- Job: the dark face of a robotic mower's nose. It holds camera, window, speaker and charging contacts.
- Datum: centre line (x), the panel's front plane (depth) and height above the ground (z).
- Window: 88 x 50 x 2 mm, flush with the front, centre z 220.
- Camera: ears bear at depth 14 mm, with 2.9 mm screws at x ±47, z 220. Its face, 74 x 34 mm, needs an opening of 76 x 38 mm, centre z 222; the lens rims stand in it.
- Speaker: 36 mm across, behind the front at x −72, z 222.5.
- Charging strips: tongues 10 x 2.5 mm pass front to back at x ±126, z 238.75.
- Support: two posts, tops at z 200, x ±102, depth 36 mm; 4.2 mm screws from above.
- The outer shell, 3.5 mm thick, laps the panel's border; there its outside is sunk by 1 mm, which leaves 2.5 mm.
- Full sun and water jets. 60,000 a year.

Everything here faces forward, so the panel is moulded in ASA, which stands the sun, and drawn forward out of its mould. Top and bottom stay open, which lets one core form the inside without slides.

The front is 2.5 mm thick. Round the window it grows to 4.5 mm, so the 2 mm recess still leaves 2.5 mm as a ledge for adhesive. Two posts bring the camera's ears to their depth.

The feet on the support posts are 16 mm wide and 3.6 mm thick where they leave the front. Their screw slots are open at the back: a closed upright hole would need a slide, an open slot comes with the core.

Each side has sixty 1.6 mm sound holes, 120 mm² in all; the speaker needs one patch and the other matches it. Of the speaker's sixty, 48 open onto its cone, 97 mm²: its 2.4 mm rim covers eight, and the four in the corners miss it. A ledge runs on under the shell's edge with a 0.4 mm gap.

The part in FreeCAD (millimetres):

```python
"""Front panel. The nose points to -y and z is the height above the ground; the front plane, from which depth is measured, lies at y = -272."""

import math
import FreeCAD as App
import Part
from FreeCAD import Vector

SIDES = (-1, 1)
FRONT = App.Placement(Vector(0, 0, 0), App.Rotation(Vector(1, 0, 0), 90))
WALL = 3.5
THIN = 2.5
ROOT_R = 0.9
CLEAR = 4.5
SMALL_BOSS = 6.4
SMALL_PILOT = 2.3


def mirrored(*spots):
    """The spots on +x, each followed by its twin on -x."""
    return [(side * x, *rest) for x, *rest in spots for side in (1, -1)]


def both(*half):
    """A symmetric outline from its corners on +x, listed anticlockwise."""
    return [*half, *[(-x, y, r) for x, y, r in reversed(half) if x]]


def rect(x0, x1, y0, y1, r=0):
    return [(x0, y0, r), (x1, y0, r), (x1, y1, r), (x0, y1, r)]


def around(x, y, w, h, r=0):
    return rect(x - w / 2, x + w / 2, y - h / 2, y + h / 2, r)


FLANK_LEVELS = (130, 160, 190, 220, 250, 280)
FLANK_ROWS = [
    [(0, -334), (0, -311), (0, -287), (0, -261), (0, -228), (0, -176)],
    [(80, -332), (76, -308), (72, -284), (66, -257), (60, -224), (45, -172)],
    [(160, -320), (145, -299), (129, -278), (118, -249), (105, -215), (78, -160)],
    [(213, -273), (194, -259), (173, -240), (156, -214), (138, -188), (102, -135)],
    [(231, -200), (216, -196), (198, -184), (177, -166), (154, -145), (115, -100)],
    [(231, -70), (220, -70), (207, -69), (188, -66), (162, -62), (123, -40)],
    [(226, 40), (216, 40), (203, 40), (185, 40), (161, 40), (122, 45)],
    [(212, 150), (203, 150), (192, 150), (176, 150), (153, 150), (117, 150)],
    [(168, 258), (165, 258), (161, 258), (153, 257), (136, 256), (103, 251)],
    [(130, 324), (129, 323), (127, 322), (123, 320), (115, 316), (92, 304)],
    [(72, 345), (72, 344), (72, 343), (71, 342), (67, 340), (54, 331)],
    [(0, 345), (0, 344), (0, 343), (0, 342), (0, 340), (0, 332)],
]
FACE_Y, FACE_BACK, WINDOW_Z, WINDOW_W, WINDOW_H = -272, -198, 220, 88, 50
FACE_TOP = both((112, FACE_Y, 6), (146, -238, 22), (148.3, FACE_BACK + 6, 0))
FACE_FOOT = both((126, FACE_Y, 6), (145.7, -244, 22), (148.3, FACE_BACK + 6, 0))
LENS_Z = 224
SOUND_X = 72
SOUND_Z = 222.5
SOUND_GRID = (3.2, 5, 10, 6)
STRIP_Z, STRIP_T, STRIP_TONGUE = 237.5, 2.5, (121, 131)
CAMERA_SCREWS, CAMERA_Y = mirrored((47, WINDOW_Z)), -258
FACE_SCREWS, FACE_SEAT_Z = mirrored((102, -236)), 200


def outline(corners, grow=0.0, z=0.0):
    """A closed wire through anticlockwise corners (x, y, radius), moved outward by grow."""
    points, bends = [Vector(x, y, z) for x, y, _ in corners], []
    for k, corner in enumerate(corners):
        come = (points[k] - points[k - 1]).normalize()
        go = (points[(k + 1) % len(points)] - points[k]).normalize()
        turn = math.atan2(come.cross(go).z, come.dot(go))
        out = Vector(come.y + go.y, -come.x - go.x, 0).normalize()
        here = points[k] + out * (grow / math.cos(turn / 2))
        r = max(corner[2] + math.copysign(1, turn) * grow, 0.3) if corner[2] else 0
        reach = r * math.tan(abs(turn) / 2)
        bends.append((here - come * reach, here - out * math.copysign(r / math.cos(turn / 2) - r, turn), here + go * reach))
    edges = []
    for (a, b, c), following in zip(bends, bends[1:] + bends[:1]):
        if (a - c).Length > 0:
            edges.append(Part.Arc(a, b, c).toShape())
        edges.append(Part.LineSegment(c, following[0]).toShape())
    return Part.Wire(edges)


def prism(corners, z0, z1, draft=1.0, grow=0.0, on=App.Placement()):
    """The outline at z0, drawn in by the draft on its way to z1."""
    less = abs(z1 - z0) * math.tan(math.radians(draft))
    solid = Part.makeLoft([outline(corners, grow, z0), outline(corners, grow - less, z1)], True, True)
    solid.Placement = on
    return solid


def pegs(spots, d, z0, z1, draft=0.5):
    """Round posts, or the pins that core holes: d across at depth z0, drawn in by the draft on their way to z1."""
    h, way = abs(z1 - z0), App.Rotation(Vector(1, 0, 0), math.copysign(90, z1 - z0))
    less = h * math.tan(math.radians(draft))
    posts = []
    for x, z in spots:
        post = Part.makeCone(d / 2, d / 2 - less, h)
        post.Placement = App.Placement(Vector(x, -z0, z), way)
        posts.append(post)
    return posts


def holes(spots, d, z0, z1):
    return [Part.makeCylinder(d / 2, z1 - z0, Vector(x, -z0, z), Vector(0, -1, 0)) for x, z in spots]


def sharp_edges(part):
    """The edges at which two faces meet in an inside corner."""
    sides = {}
    for face in part.Faces:
        for edge in face.Edges:
            if edge.Degenerated:
                continue
            middle = edge.valueAt(edge.getParameterByLength(edge.Length / 2))
            normal = face.normalAt(*face.Surface.parameter(middle))
            sides.setdefault(edge.hashCode(), []).append((edge, middle, normal))
    found = []
    for pair in sides.values():
        if len(pair) != 2:
            continue
        (edge, middle, n1), (_, _, n2) = pair
        # stepping sideways from an inside corner leads into the material
        if n1.cross(n2).Length > 0.4 and part.isInside(middle + (n1 - n2) * 0.05, 1e-6, False):
            found.append(edge)
    return found


def level(edges, y):
    """Those of the edges that lie flat at this y."""
    return [e for e in edges if all(abs(p.y - y) < 0.01 for p in [v.Point for v in e.Vertexes] + [e.CenterOfMass])]


def spline(points, knots, start, end):
    """The cubic spline that passes the points at the knots, with the given derivatives at its ends."""
    t = [knots[0], *knots, knots[-1]]
    rows = [(points[0] + start * ((knots[1] - knots[0]) / 3), 0.0)]
    for k in range(2, len(points)):
        a = (t[k + 1] - t[k]) ** 2 / ((t[k + 1] - t[k - 2]) * (t[k + 1] - t[k - 1]))
        c = (t[k] - t[k - 1]) ** 2 / ((t[k + 2] - t[k - 1]) * (t[k + 1] - t[k - 1]))
        known, share = rows[-1]
        pivot = 1 - a - c - a * share
        rows.append(((points[k - 1] - known * a) * (1 / pivot), c / pivot))
    poles = [points[-1], points[-1] - end * ((knots[-1] - knots[-2]) / 3)]
    for known, share in reversed(rows):
        poles.append(known - poles[-1] * share)
    poles.append(points[0])
    poles.reverse()
    curve = Part.BSplineCurve()
    curve.buildFromPolesMultsKnots(poles, [4] + [1] * (len(knots) - 2) + [4], knots, False, 3)
    return curve.toShape()


def flank(inset=0.0):
    """Nose, flanks and tail as one smooth body."""
    grid = [[Vector(*row[k], z) for row in FLANK_ROWS] for k, z in enumerate(FLANK_LEVELS)]
    grid = [half + [Vector(-p.x, p.y, p.z) for p in half[-2:0:-1]] for half in grid]
    count = len(FLANK_ROWS)
    steps = [0.0]
    for a, b in zip(grid[2], grid[2][1:count]):
        steps.append(steps[-1] + (b - a).Length)
    rings = []
    for k, ring in enumerate(grid):
        half = []
        for i, p in enumerate(ring[:count]):
            along = (ring[i + 1] - p).normalize() + (p - ring[i - 1]).normalize()
            normal = along.cross(grid[min(k + 1, len(grid) - 1)][i] - grid[max(k - 1, 0)][i]).normalize()
            half.append(p - Vector(normal.x, normal.y, 0) * (inset / (1 - normal.z**2)))
        right = spline(half, steps, Vector(1, 0, 0), Vector(-1, 0, 0))
        rings.append(Part.Wire([right, right.mirror(Vector(0, 0, 0), Vector(1, 0, 0))]))
    return Part.makeLoft(rings, True, False, False, 8)


def face_body(inset=0.0):
    """The front panel's block and the ledge that runs on under the shell's edge."""
    nose = Part.makeBox(400, 310 + FACE_BACK + 3, 68.5, Vector(-200, -310, 182))
    block = Part.makeLoft([outline(FACE_FOOT, -inset, 180), outline(FACE_TOP, -inset, 252)], True, True)
    return block.common(nose).fuse(flank(WALL + 0.4 + inset).common(nose)).removeSplitter()


def face_outline():
    """The front panel as seen from ahead, with its draft."""
    return prism(both((140, 187, 0), (168, 204, 0), (168, 222, 0), (152, 241.8, 0), (100, 247.6, 0)), -FACE_BACK, 300, 0.8, on=FRONT)


WINDOW_SEAT = around(0, WINDOW_Z, WINDOW_W + 0.4, WINDOW_H + 0.4, 1)


def make_front_panel():
    face, window = -FACE_Y, WINDOW_SEAT
    panel = face_body().common(face_outline())
    panel = panel.makeFillet(ROOT_R, [edge for edge in sharp_edges(panel) if edge.Length > 10])  # where the ledge leaves the block
    panel = panel.cut(face_body(THIN).cut(prism(window, face + 12, face - THIN - 2, 1, 2.6, FRONT)))

    posts = pegs(CAMERA_SCREWS, SMALL_BOSS + 0.3, face - 1, -CAMERA_Y)
    posts += [prism(around(x, FACE_SEAT_Z + 1.5, 16, 3.6), face - 1, -y - 7, 0.5, on=FRONT) for x, y in FACE_SCREWS]
    panel = panel.fuse(posts).removeSplitter()
    panel = panel.makeFillet(ROOT_R, level(sharp_edges(panel), THIN - face))

    fins = [prism(around(side * 104, STRIP_Z + STRIP_T / 2, 19, 4), face - 1, face + 3, 3, on=FRONT) for side in SIDES]  # fins that lead the dock's contacts onto the strips
    panel = panel.fuse(fins).removeSplitter()

    slots = [prism(rect(x - CLEAR / 2, x + CLEAR / 2, y - 2.5, y + 14, 2), 195, 210, 0) for x, y in FACE_SCREWS]
    slots += [prism(around(side * sum(STRIP_TONGUE) / 2, STRIP_Z + STRIP_T / 2, 10.2, STRIP_T + 0.1), 240, face + 5, 0, on=FRONT) for side in SIDES]
    seat = [prism(window, face - 2, face + 16, -1, on=FRONT), prism(around(0, LENS_Z - 2, 76, 38, 4), face - 8, face, -1, on=FRONT)]
    panel = panel.cut(slots + seat + pegs(CAMERA_SCREWS, SMALL_PILOT, -CAMERA_Y, face - THIN - 0.5))

    seams = [prism(around(side * (WINDOW_W / 2 + 3), WINDOW_Z, 0.8, 80), face - 0.4, face + 1, -5, on=FRONT) for side in SIDES]  # beside the window
    dx, dz, columns, rows = SOUND_GRID
    sound = [
        (side * SOUND_X + (i - (columns - 1) / 2) * dx, SOUND_Z + (j - (rows - 1) / 2) * dz)
        for side in SIDES
        for i in range(columns)
        for j in range(rows)
    ]
    return panel.cut(seams + holes(sound, 1.6, face - THIN, face))


result = make_front_panel()
Part.show(result)
```
